This body keeps an optical encoder's sensor true to its disc at the back of a servo motor, at up to 95 °C. Lengths count from its front face.

- Two 12 × 21 × 5 mm bearings carry the hub, with a 2 mm spacer between their outer rings; the first starts at 1 mm. A preload clamps the outer rings against the spacer.
- The glass disc, 33.2 mm across, turns between 16 and 17 mm.
- The circuit board, 48 mm across and 1.6 thick, lies at 18.5 mm. Three M2 × 6 screws, the first at 0°, and two 2.5 × 6 mm dowels, at 60° and 180°, share a 43 mm circle.
- An LED, 4.7 mm across, shines rearward from 8 mm, 14.5 mm below the axis.
- A thin spring ring, 35.6 to 44.6 mm across, stops the body from turning. It lies against a face at 8 mm and takes two M2.5 screws, 40 mm apart on the vertical. Elsewhere it must flex freely.
- 20,000 a year.

What counts is that the board's face is square to the bearings. I turn the body from 6061-T6 and cut the bearing bore and the board face in one chucking, then the nose.

Warm aluminium outgrows a 21 mm steel ring by 11×10⁻⁶ × 21 × 75 = 0.017 mm, enough to free a light press fit. So the seat is 21.03 mm and the outer rings are bonded in. A lip 1 mm thick at the front stops the first ring.

Behind the bearings the body opens to 36 mm, which clears the disc by 1.4 mm all round. The rim outside it, 48 mm across, carries the board, with reamed dowel holes that set the sensor over the tracks.

The face for the spring ring is relieved by 0.8 mm except for two pads at its screws, so the ring can bend everywhere else. The nose, 23.4 mm across, passes through the ring with room to spare. A 4.8 mm hole takes the LED.

CAD program (CadQuery, mm):

```python
"""Encoder body."""

import math
import cadquery as cq

LEAD_IN = 0.5
PITCH = {2: 0.4, 2.5: 0.45, 3: 0.5, 4: 0.7, 5: 0.8, 6: 1}
DOWEL_FIT = 0.02
HUB_BEARING = (12, 21, 5)  # 6801
BOARD_T = 1.6
ENCODER_D, ENCODER_L, ENCODER_NOSE_D, ENCODER_NOSE_L, ENCODER_ROOM_D = 48, 18.5, 23.4, 8, 36
ENCODER_LIP_D, ENCODER_LIP_T = 19.2, 1
ENCODER_SEAT_D = HUB_BEARING[1] + 0.03  # the outer rings are bonded, since warm aluminium would let a press fit go
SPACER_T = 2
ENCODER_FLOOR = ENCODER_LIP_T + 2 * HUB_BEARING[2] + SPACER_T
TRACK_R = 14.5
LAMP_D = 4.7
BOARD_CIRCLE = 43
BOARD_SCREW = 2
BOARD_THREAD = 5.5
BOARD_PIN = (2.5, 6)
BOARD_PIN_ANGLES = (60, 180)
PLATE_CIRCLE = 40
PLATE_SCREW = 2.5
PLATE_THREAD = 4.5
RELIEF_DEPTH, RELIEF_W, RELIEF_R, RELIEF_ANGLE = 0.8, 9.525, 20.5, 67  # the body touches the plate only at its two screws


def lean(depth, angle):
    """What a face gives way over a depth, at that draft."""
    return depth * math.tan(math.radians(angle))


def polar(radius, angle):
    return radius * math.cos(math.radians(angle)), radius * math.sin(math.radians(angle))


def circle_of(diameter, count, first):
    return [polar(diameter / 2, first + 360 * k / count) for k in range(count)]


def revolved(corners):
    """A half section through corners (r, z), revolved about z."""
    return cq.Workplane("XZ").polyline(corners).close().revolve(360, (0, 0, 0), (0, 1, 0))


def drill_depth(size, thread):
    """A blind hole is drilled this deep for that length of thread."""
    return thread + 2.5 * PITCH[size]


def tapped_hole(size, thread):
    """A blind tapped hole that runs down from z = 0 and ends in the drill's point."""
    core, depth = (size - PITCH[size]) / 2, drill_depth(size, thread)
    return revolved([(0, 0), (size / 2, 0), (size / 2, -thread), (core, -thread), (core, -depth), (0, -depth - lean(core, 20))])


BOARD_HOLES = circle_of(BOARD_CIRCLE, 3, 0)
BOARD_PINS = [polar(BOARD_CIRCLE / 2, angle) for angle in BOARD_PIN_ANGLES]
PLATE_HOLES = circle_of(PLATE_CIRCLE, 2, 90)
LAMP_AT = (0, -TRACK_R)

nose, cup, room, seat = ENCODER_NOSE_D / 2, ENCODER_D / 2, ENCODER_ROOM_D / 2, ENCODER_SEAT_D / 2
body = revolved([
    (ENCODER_LIP_D / 2, 0), (nose - LEAD_IN, 0), (nose, LEAD_IN), (nose, ENCODER_NOSE_L), (cup, ENCODER_NOSE_L), (cup, ENCODER_L),
    (room, ENCODER_L), (room, ENCODER_FLOOR), (seat + LEAD_IN, ENCODER_FLOOR), (seat, ENCODER_FLOOR - LEAD_IN),
    (seat, ENCODER_LIP_T), (ENCODER_LIP_D / 2, ENCODER_LIP_T)])

# room for the spring plate to give
inner, outer = RELIEF_R - RELIEF_W / 2, RELIEF_R + RELIEF_W / 2
end_x, end_y = polar(RELIEF_R, RELIEF_ANGLE)
cap_x, cap_y = polar(RELIEF_W / 2, RELIEF_ANGLE + 90)
relief = (
    cq.Workplane("XY", origin=(0, 0, ENCODER_NOSE_L))
    .moveTo(*polar(outer, -RELIEF_ANGLE))
    .threePointArc((outer, 0), polar(outer, RELIEF_ANGLE))
    .threePointArc((end_x + cap_x, end_y + cap_y), polar(inner, RELIEF_ANGLE))
    .threePointArc((inner, 0), polar(inner, -RELIEF_ANGLE))
    .threePointArc((end_x + cap_x, -end_y - cap_y), polar(outer, -RELIEF_ANGLE))
    .close()
    .extrude(RELIEF_DEPTH)
)
for middle in (0, 180):
    body = body.cut(relief.rotate((0, 0, 0), (0, 0, 1), middle))

plate_hole = tapped_hole(PLATE_SCREW, PLATE_THREAD).rotate((0, 0, 0), (1, 0, 0), 180)
for x, y in PLATE_HOLES:
    body = body.cut(plate_hole.translate((x, y, ENCODER_NOSE_L)))

top = cq.Workplane("XY", origin=(0, 0, ENCODER_L))
body = body.copyWorkplane(top).pushPoints([LAMP_AT]).hole(LAMP_D + 0.1)
body = body.copyWorkplane(top).pushPoints(BOARD_PINS).hole(BOARD_PIN[0] - DOWEL_FIT, BOARD_PIN[1] - BOARD_T + 1)

board_hole = tapped_hole(BOARD_SCREW, BOARD_THREAD)
for x, y in BOARD_HOLES:
    body = body.cut(board_hole.translate((x, y, ENCODER_L)))

result = body
```
